Design the cover that keeps the draught off eight capped bottles in a rotor spinning at 16,500 rpm. Take the rotor's flat rim as datum: it runs from 60.5 mm radius to a 131.9 mm collar, 8 mm high, which centres the cover within about 0.1 mm. A 122 × 2.5 mm O-ring seals on the rim.

The caps reach 12 mm above the rim at 52.5 mm radius, and slope down at 25 degrees to 0.6 mm above it at 28 mm radius. An 8.2 mm spigot passes through the centre. A 15 mm washer under a 25 mm finger knob presses down with 0.8 kN, its lower face ending 2.65 mm above the rim; a second washer, below, needs the space from 4.65 mm under the rim downwards. The chamber ends 30 mm above the rim. The cover is autoclaved at 121 °C, and 800 are needed yearly.

The centre is pressed low while the caps stand high further out, so the section is a dish inside a raised ring. The ring's ceiling is 13 mm above the seal face, about 1 mm clear of the highest cap. The dish leaves room for fingers round the knob.

At 69 mm radius a free aluminium ring sees ρω²r² = 40 MPa, easy for 7075-T6. The wall thins to about 1.8 mm beside the crown and is 4 mm at the centre, where the washer presses.

The groove is 3 mm wide and 1.8 mm deep. With the seal face held 0.15 mm off the rim, the O-ring is squeezed 0.55 mm, or 22%. Its 123.6 mm inner flank stretches the ring by 1.3%, so it stays in when the lid is lifted.

The lid is turned all over and anodised. A straight band about 9 mm high holds it while the 132.1 mm lip, seal face and groove are cut in one chucking, so they run true.

The part in build123d (millimetres):

```python
"""Lid, with z = 0 on its seal face, 0.15 mm above the rotor's rim."""

from math import radians, tan
from build123d import *

ANGLE = 25
LIP_R = 66.05
EDGE = 0.5
TAN = tan(radians(ANGLE))
LID_R, LIP_H, LIP_FILLET, BAND_Z = 69, 4.5, 0.4, 6.5
CROWN_Z, CROWN_OUT, CROWN_IN, DISH_R = 15.5, 53, 46, 18
LAND_R, VAULT_IN, BOSS_R, LID_FILLET = 60.3, 45, 19, 2
LID_WALL, BOSS_H, LID_HOLE = 2.5, 1.5, 8.5
VAULT_Z = CROWN_Z - LID_WALL
VAULT_OUT = LAND_R - VAULT_Z * TAN
GROOVE_R, GROOVE_W, GROOVE_H = 61.8, 3, 1.8  # depth


def corners(sketch, *points):
    """The corners of a half section at these (r, z)."""
    return [sketch.vertices().sort_by_distance((*point, 0))[0] for point in points]


with BuildPart() as lid:
    with BuildSketch(Plane.XZ) as half:
        Polygon((LID_HOLE / 2, -BOSS_H), (BOSS_R, -BOSS_H), (VAULT_IN, VAULT_Z), (VAULT_OUT, VAULT_Z), (LAND_R, 0),
                (LIP_R, 0), (LIP_R, -LIP_H), (LID_R, -LIP_H), (LID_R, BAND_Z), (CROWN_OUT, CROWN_Z),
                (CROWN_IN, CROWN_Z), (DISH_R, LID_WALL), (LID_HOLE / 2, LID_WALL), align=None)
        fillet(corners(half, (VAULT_OUT, VAULT_Z), (LID_R, BAND_Z)), LID_FILLET)
        fillet(corners(half, (LIP_R, 0)), LIP_FILLET)
        chamfer(corners(half, (LIP_R, -LIP_H), (LID_R, -LIP_H), (LID_HOLE / 2, -BOSS_H), (LID_HOLE / 2, LID_WALL)), EDGE)
    revolve(axis=Axis.Z)
    with BuildSketch():  # O-ring groove
        Circle(GROOVE_R + GROOVE_W)
        Circle(GROOVE_R, mode=Mode.SUBTRACT)
    extrude(amount=GROOVE_H, mode=Mode.SUBTRACT)

result = lid.part
```
